Midway along its length, a quadcopter's battery deck needs a support on each side, and nothing may stand above that deck there because the battery's pad lies flat on it. The post stands 15 mm beside and 20 mm behind the frame's centre, between decks 20 mm apart: the lower one is 2 mm thick with a 2.2 mm hole countersunk from below for an M2 × 6 screw, whose head lies 0.1 mm inside the deck's face, the upper one 1.5 mm thick with a plain 2.2 mm hole. Circuit boards end 16 mm and begin again 22 mm behind the centre, the battery presses down with up to 9 N, and 10,000 posts a year are wanted.

A screw from above would put its head under the pad, so the top end only supports and locates. The post is 20 mm long to its shoulder and ends in a spigot, 2 mm across and 1.4 mm long, which stops 0.1 mm below the upper deck's face. A 0.3 mm chamfer leads it into the hole.

The shoulder bears on a ring from 2.2 to 3.2 mm across, 4.2 mm², so even the whole 9 N gives only 2.1 MPa. The body is 3.6 mm thick. It fits the 6 mm gap between the boards, with 2.2 mm in front and a tight 0.2 mm behind.

The foot is tapped M2, 5.6 mm deep, for the 4.1 mm of screw that reaches it. Aluminium 6061-T6, turned and anodised, is light and takes that thread well. The post can't hold the deck down; the deck's own screws must do that.

The part in FreeCAD (millimetres):

```python
"""Hip post. The origin is the middle of its foot, on the lower deck's upper face; Z points up."""

import FreeCAD as App
import Part
from FreeCAD import Vector
from math import radians, tan

M2 = 2
M2_TAP_DRILL = 1.6
LEAD_IN = 0.3
EDGE_BREAK = 0.2
STANDOFF_D = 3.6  # fits the 6 mm gap between the circuit boards
SHORT_STANDOFF_L = 20
STANDOFF_THREAD_L, STANDOFF_DRILL_L = 5.6, 7
DRILL_POINT = 118
SPIGOT_D, SPIGOT_L = 2, 1.4  # a hip post's shoulder carries the battery deck and this locates it: no screw lies under the pad


def turned(points):
    """A solid of revolution about Z, from half its section as (radius, height) points."""
    outline = [Vector(r, 0, z) for r, z in points]
    section = Part.Face(Part.makePolygon(outline + outline[:1]))
    return section.revolve(Vector(0, 0, 0), Vector(0, 0, 1), 360)


def tapped_hole():
    """A blind M2 hole that runs up along Z."""
    point = M2_TAP_DRILL / 2 / tan(radians(DRILL_POINT / 2))
    return turned([(0, 0), (M2 / 2 + EDGE_BREAK, 0), (M2 / 2, EDGE_BREAK), (M2 / 2, STANDOFF_THREAD_L), (M2_TAP_DRILL / 2, STANDOFF_THREAD_L),
                   (M2_TAP_DRILL / 2, STANDOFF_DRILL_L), (0, STANDOFF_DRILL_L + point)])


top = SHORT_STANDOFF_L + SPIGOT_L
post = turned([(0, 0), (STANDOFF_D / 2 - EDGE_BREAK, 0), (STANDOFF_D / 2, EDGE_BREAK),
               (STANDOFF_D / 2, SHORT_STANDOFF_L - EDGE_BREAK), (STANDOFF_D / 2 - EDGE_BREAK, SHORT_STANDOFF_L),
               (SPIGOT_D / 2, SHORT_STANDOFF_L), (SPIGOT_D / 2, top - LEAD_IN), (SPIGOT_D / 2 - LEAD_IN, top), (0, top)])

result = post.cut(tapped_hole())
Part.show(result)
```
